Behind a robot's drive, in room air, one part holds the fixed plugs and a sensor. It screws to a lug, 22 mm wide, with two M3 threads at (±6, 0); x runs sideways and z up from their middle. It carries:
- a power plug at (-40, 3.25), with screws 10 mm each side and an 11 mm square nose that passes to the rear;
- an optical sensor on the front at (23, -7.25), with screws 9.5 mm above and below and pins of 8 by 3 mm, long side upright, that pass to the rear;
- two M3 standoffs at (-17, -14.75) and (11, -14.75);
- a small header at (40, -5.75), with screws 10 mm above and below;
- a push-in cable clip for a 3.4 mm hole, facing sideways at x = 57, z = 3.25, 9.5 mm in front of the lug's face.

Plugging by hand pushes with about 50 N. The need is 300 a year.

Everything but the clip lies in one plane, so a flat sheet with one bend will do. It is laser-cut from 2 mm 5052, which bends without cracking at an inside radius of 2 mm.

The upper strip is 16 mm high and carries the power plug. An apron drops to 22.75 mm below the lug's screws, only where the sensor, the standoffs and the header need it.

The power plug gets a window 11.4 mm square, and the sensor's pins get one of 7 by 12 mm. All screw holes are 3.4 mm. At the right the sheet turns forward into a tab, with the clip's hole in it.

Where the strip meets the apron, 17 mm from the power plug's middle, 50 N × 17 mm over a section of 16 by 2 mm (10.7 mm³) gives 80 MPa. The hard spot is beside the plug's window, where only 4.6 mm of width is left. If the plug's body gave no help, half the push, 25 N × 15.7 mm, would make 128 MPa there (3.07 mm³), still below the sheet's yield of about 190 MPa.

The model, in build123d:

```python
"""Plug plate.

The middle of the lug's two screws lies at x = -23, z = -111.25, and the lug's face at y = 71.5; the rear is toward +y.
"""

import math
from build123d import *

UP = (0, 0, 1)
RIGHT = (1, 0, 0)
BACK = (0, 1, 0)
CLEARANCE = {2: 2.4, 2.5: 2.9, 3: 3.4, 4: 4.5, 5: 5.5, 6: 6.6}


def seat(x, y, z, way=UP):
    """The mouth of a hole, or the seat of a screw's head; its z axis points out of the work."""
    return Plane(origin=(x, y, z), z_dir=way).location


BRACKET_TOP = -107
BRACKET_END = -115.5
BRACKET_MID = (BRACKET_TOP + BRACKET_END) / 2
LUG_X = -23
LUG_SCREW_PITCH = 12
DISC_Z = -119
DISC_T = 1
PLUG_PLATE_Y, PLUG_PLATE_T, PLUG_PLATE_X, PLUG_PLATE_TAB = 71.5, 2, (-77, 34), 16
PLUG_PLATE_TOP, PLUG_PLATE_MID, PLUG_PLATE_END = -100, -116, -134
POWER_PLUG_AT, POWER_PLUG_SCREWS, POWER_PLUG_NOSE = (-63, -108), (-10, 10), (11, 8)  # its nose passes through the plate
BASE_SOCKET_AT, BASE_SOCKET_SCREWS, PLUG_PLATE_APRON = (-26, -126), (-14, 14), (-46, 24)
HOME_HEADER_AT, HOME_HEADER_SCREWS = (17, -117), (-10, 10)
CLIP_AT = (62, -108)
SENSOR_SCREWS, SENSOR_WINDOW = (-9.5, 9.5), (7, 12)


def section(points):
    """Half a section through a round piece: (radius, height), and a chamfer as a third number."""
    corners = []
    for k, (r, z, *cut) in enumerate(points):
        here = Vector(r, z)
        corners += [here + (Vector(*points[n % len(points)][:2]) - here).normalized() * cut[0] for n in (k - 1, k + 1)] if cut else [here]
    with BuildSketch(Plane.XZ) as half:
        Polygon(*corners, align=None)
    return half.sketch


def pad(sketch, z0, z1, mode=Mode.ADD):
    extrude(Pos(0, 0, z0) * sketch, z1 - z0, dir=UP, mode=mode)


def block(xs, ys, zs, mode=Mode.ADD):
    with Locations((sum(xs) / 2, sum(ys) / 2, sum(zs) / 2)):
        Box(abs(xs[1] - xs[0]), abs(ys[1] - ys[0]), abs(zs[1] - zs[0]), mode=mode)


def both(size, middle=0):
    return middle - size / 2, middle + size / 2


def rectangle(xs, ys, corner=0):
    with BuildSketch() as shape:
        with Locations((sum(xs) / 2, sum(ys) / 2)):
            Rectangle(abs(xs[1] - xs[0]), abs(ys[1] - ys[0]))
        if corner:
            fillet(shape.vertices(), corner)
    return shape.sketch


def outline(points):
    """A polygon; a third number rounds that corner."""
    with BuildSketch() as shape:
        Polygon(*[p[:2] for p in points], align=None)
        for x, y, *radius in points:
            if radius:
                fillet(shape.vertices().sort_by_distance((x, y, 0))[0], radius[0])
    return shape.sketch


def hole(steps, places, point=False):
    """A stepped hole at each place: (diameter, depth) pairs along its wall, from the mouth down."""
    d, depth = steps[-1]
    wall = [(0, 0), *[(d / 2, -depth) for d, depth in steps], (0, -depth - (d / 2 * math.tan(math.radians(20)) if point else 0))]
    cutter = revolve(section(wall), Axis.Z, mode=Mode.PRIVATE)
    with Locations(*places):
        add(cutter, mode=Mode.SUBTRACT)


def drilled(d, depth, places, point=False):
    hole([(d, 0), (d, depth)], places, point)


def bent_corner(t, inside):
    """A quarter ring about the origin, in the first quadrant."""
    with BuildSketch() as corner:
        Circle(inside + t)
        Circle(inside, mode=Mode.SUBTRACT)
        Rectangle(inside + t, inside + t, align=Align.MIN, mode=Mode.INTERSECT)
    return corner.sketch


ROTATION_SENSOR_Z = DISC_Z + DISC_T / 2
PLUG_PLATE_HOLES = [*[(x, BRACKET_MID) for x in both(LUG_SCREW_PITCH, LUG_X)], *[(POWER_PLUG_AT[0] + x, POWER_PLUG_AT[1]) for x in POWER_PLUG_SCREWS],
                    *[(0, ROTATION_SENSOR_Z + z) for z in SENSOR_SCREWS], *[(BASE_SOCKET_AT[0] + x, BASE_SOCKET_AT[1]) for x in BASE_SOCKET_SCREWS]]
HOME_HEADER_HOLES = [(HOME_HEADER_AT[0], HOME_HEADER_AT[1] + z) for z in HOME_HEADER_SCREWS]
PLUG_PLATE_BEND_X = PLUG_PLATE_X[1] - 2 * PLUG_PLATE_T


def plug_plate_face():
    """The flat part of the plate: x, height."""
    left, right = PLUG_PLATE_X[0], PLUG_PLATE_BEND_X
    with BuildSketch() as face:
        apron = [(x, z, 2) for x, heights in zip(PLUG_PLATE_APRON, ((PLUG_PLATE_MID, PLUG_PLATE_END), (PLUG_PLATE_END, PLUG_PLATE_MID))) for z in heights]
        add(outline([(left, PLUG_PLATE_TOP, 2), (left, PLUG_PLATE_MID, 2), *apron, (right, PLUG_PLATE_MID), (right, PLUG_PLATE_TOP)]))
        add(rectangle(both(SENSOR_WINDOW[0]), both(SENSOR_WINDOW[1], ROTATION_SENSOR_Z), 1), mode=Mode.SUBTRACT)
        add(rectangle(*[both(POWER_PLUG_NOSE[0] + 0.4, middle) for middle in POWER_PLUG_AT], 1), mode=Mode.SUBTRACT)
        with Locations(*PLUG_PLATE_HOLES, *HOME_HEADER_HOLES):
            Circle(CLEARANCE[3] / 2, mode=Mode.SUBTRACT)
    return face.sketch


t = PLUG_PLATE_T
with BuildPart() as plate:
    extrude(Plane.XZ.offset(-PLUG_PLATE_Y) * plug_plate_face(), t, dir=BACK)
    pad(Pos(PLUG_PLATE_BEND_X, PLUG_PLATE_Y - t) * bent_corner(t, t), PLUG_PLATE_MID, PLUG_PLATE_TOP)
    block((PLUG_PLATE_X[1] - t, PLUG_PLATE_X[1]), (PLUG_PLATE_Y - PLUG_PLATE_TAB, PLUG_PLATE_Y - t), (PLUG_PLATE_MID, PLUG_PLATE_TOP))
    drilled(CLEARANCE[3], t, [seat(PLUG_PLATE_X[1], *CLIP_AT, RIGHT)])

result = plate.part
```
